In a servo's first compound gear, this pinion carries a driven wheel and passes its torque to the next one. Heights start at its lower end, which runs on a bronze flange 3 mm across.

- It turns freely on a hardened 1.49 mm pivot that passes right through.
- Its own wheel, 0.5 thick, is fixed on from below between heights 0.05 and 0.55. It must not slip at 0.025 N m.
- It drives a wheel with 29 teeth, module 0.3, pressure angle 20 degrees and profile shift -0.75. The axis is 5.55 away; the teeth lie from 0.7 to 1.3.
- A hub 2.1 across rests on its upper end at 1.35.
- About 9,400 rpm, greased.
- One per servo, 5,000 servos a year. Bores this small can't be ground after hardening.

Module 0.3 and a distance of 5.55 to a 29-tooth wheel give eight teeth. The pivot needs a 1.52 bore. With unshifted teeth the root circle would be 1.65, a rim of 0.065 mm. I shift the profile by +0.75; the root becomes 2.1 and the rim 0.29, enough for this light torque.

The piece is 16MnCr5, turned, hobbed from end to end and case-hardened. At the lower end the teeth are turned down to 2.9 over 0.55 mm, the lowest 0.2 of it a tapered nose. The wheel's hole has the same tooth shape, so the teeth drive it and a light press is enough to hold it. The full teeth above form its shoulder.

The bore is sized with a round broach before hardening. It has 0.03 play on the pivot, to leave room for what the heat treatment moves.

The part in FreeCAD (millimetres):

```python
"""First pinion."""

import FreeCAD as App
import Part
from FreeCAD import Vector
from math import acos, cos, pi, radians, sin, tan


class Teeth:
    """Involute spur teeth; the addendum is in modules, and the backlash comes off each tooth's thickness."""

    def __init__(self, count, shift, addendum, pressure_angle=25, backlash=0.006):
        self.count = count
        self.shift = shift
        self.addendum = addendum
        self.pressure_angle = pressure_angle
        self.backlash = backlash

    @property
    def pitch_d(self):
        return MODULE * self.count

    @property
    def tip_d(self):
        return self.pitch_d + 2 * MODULE * (self.addendum + self.shift)

    @property
    def root_d(self):
        return self.pitch_d - 2 * MODULE * (1.25 - self.shift)


class Cluster:
    """A wheel pressed on the turned-down tooth ends of its pinion."""

    def __init__(self, pinion, pilot_d, seat_d, seat_l, pinion_face, nose_l, hub_l=0):
        self.pinion = pinion
        self.pilot_d = pilot_d
        self.seat_d = seat_d
        self.seat_l = seat_l
        self.pinion_face = pinion_face
        self.nose_l = nose_l
        self.hub_l = hub_l

    @property
    def length(self):
        return self.nose_l + self.seat_l + self.pinion_face + self.hub_l


MODULE = 0.3
FIRST = Cluster(Teeth(8, 0.75, 0.75, 20), pilot_d=2.3, seat_d=2.9, seat_l=0.5, pinion_face=0.8, nose_l=0.05)
SEAT_PRESS, SEAT_LEAD_IN = 0.01, 0.15  # a wheel's light press on the tooth ends, which carry the torque by their form
ROOT_RISE = 0.07  # the tooth roots are rounded over this height
HUB_D = FIRST.pinion.root_d  # only for a pinion with a hub of its own; this one has none
FIRST_BORE_D, FIRST_BORE_CHAMFER = 1.52, 0.15  # too small to be ground, so it has room for what the hardening moves


def tooth_outline(teeth):
    """All teeth of a gear, one of them on +x."""
    angle = radians(teeth.pressure_angle)
    base_r, root_r, tip_r = teeth.pitch_d / 2 * cos(angle), teeth.root_d / 2, teeth.tip_d / 2
    thickness = MODULE * (pi / 2 + 2 * teeth.shift * tan(angle)) - teeth.backlash

    def polar(r, turn):
        return Vector(r * cos(turn), r * sin(turn), 0)

    def flank(r, middle, side):
        roll = acos(min(base_r / r, 1))
        return polar(r, middle + side * (thickness / teeth.pitch_d + tan(angle) - angle - tan(roll) + roll))

    fillet_r, step = root_r + ROOT_RISE, 2 * pi / teeth.count
    foot_r = max(base_r, fillet_r)
    radii = (foot_r, (foot_r + tip_r) / 2, tip_r)
    edges = []
    for middle in (k * step for k in range(teeth.count)):
        if foot_r > fillet_r:
            edges.append(Part.makeLine(flank(fillet_r, middle, -1), flank(foot_r, middle, -1)))
        edges.append(Part.Arc(*(flank(r, middle, -1) for r in radii)).toShape())
        edges.append(Part.Arc(flank(tip_r, middle, -1), polar(tip_r, middle), flank(tip_r, middle, 1)).toShape())
        edges.append(Part.Arc(*(flank(r, middle, 1) for r in reversed(radii))).toShape())
        if foot_r > fillet_r:
            edges.append(Part.makeLine(flank(foot_r, middle, 1), flank(fillet_r, middle, 1)))
        root = polar(root_r, middle + step / 2)
        edges.append(Part.Arc(flank(fillet_r, middle, 1), root, flank(fillet_r, middle + step, -1)).toShape())
    return Part.Face(Part.Wire(edges))


def turned(profile):
    """A solid of revolution about z, from the radius and height of its corners."""
    points = [Vector(r, 0, z) for r, z in profile]
    face = Part.Face(Part.makePolygon(points + points[:1]))
    return face.revolve(Vector(0, 0, 0), Vector(0, 0, 1), 360)


def seat(diameter, depth, lead_in):
    """A flat-bottomed hole from z = 0 downward, with a chamfered mouth."""
    return turned([(0, 0), (0, -depth), (diameter / 2, -depth), (diameter / 2, -lead_in), (diameter / 2 + lead_in, 0)])


def pinion_profile(gear):
    """Radius and height of a pinion's blank: a tapered nose that leads into the wheel, the seat, the full teeth, and its hub if it has one."""
    nose_r, seat_r, tip_r = gear.pilot_d / 2 - 2 * SEAT_PRESS, (gear.seat_d + SEAT_PRESS) / 2, gear.pinion.tip_d / 2
    shoulder, tooth_end = gear.nose_l + gear.seat_l, gear.length - gear.hub_l
    hub = [(HUB_D / 2, tooth_end), (HUB_D / 2, gear.length)] if gear.hub_l else []
    return [(nose_r, 0), (seat_r, gear.nose_l + SEAT_LEAD_IN), (seat_r, shoulder), (tip_r, shoulder), (tip_r, tooth_end), *hub]


def tooth_prism(gear):
    """The teeth, a little higher than the blank's and running out past both its ends."""
    teeth = gear.pinion
    outline = tooth_outline(Teeth(teeth.count, teeth.shift, teeth.addendum + 0.03, teeth.pressure_angle, teeth.backlash))
    outline.translate(Vector(0, 0, -1))
    return outline.extrude(Vector(0, 0, gear.length + 2))


pinion = turned([(0, 0), *pinion_profile(FIRST), (0, FIRST.length)])
pinion.rotate(Vector(0, 0, 0), Vector(0, 0, 1), 180 / FIRST.pinion.count)  # the blank's seam falls in a tooth gap
pinion = pinion.common(tooth_prism(FIRST))
bore = seat(FIRST_BORE_D, FIRST.length, FIRST_BORE_CHAMFER)
pinion = pinion.cut(bore.translated(Vector(0, 0, FIRST.length)))

result = pinion.removeSplitter()
Part.show(result)
```
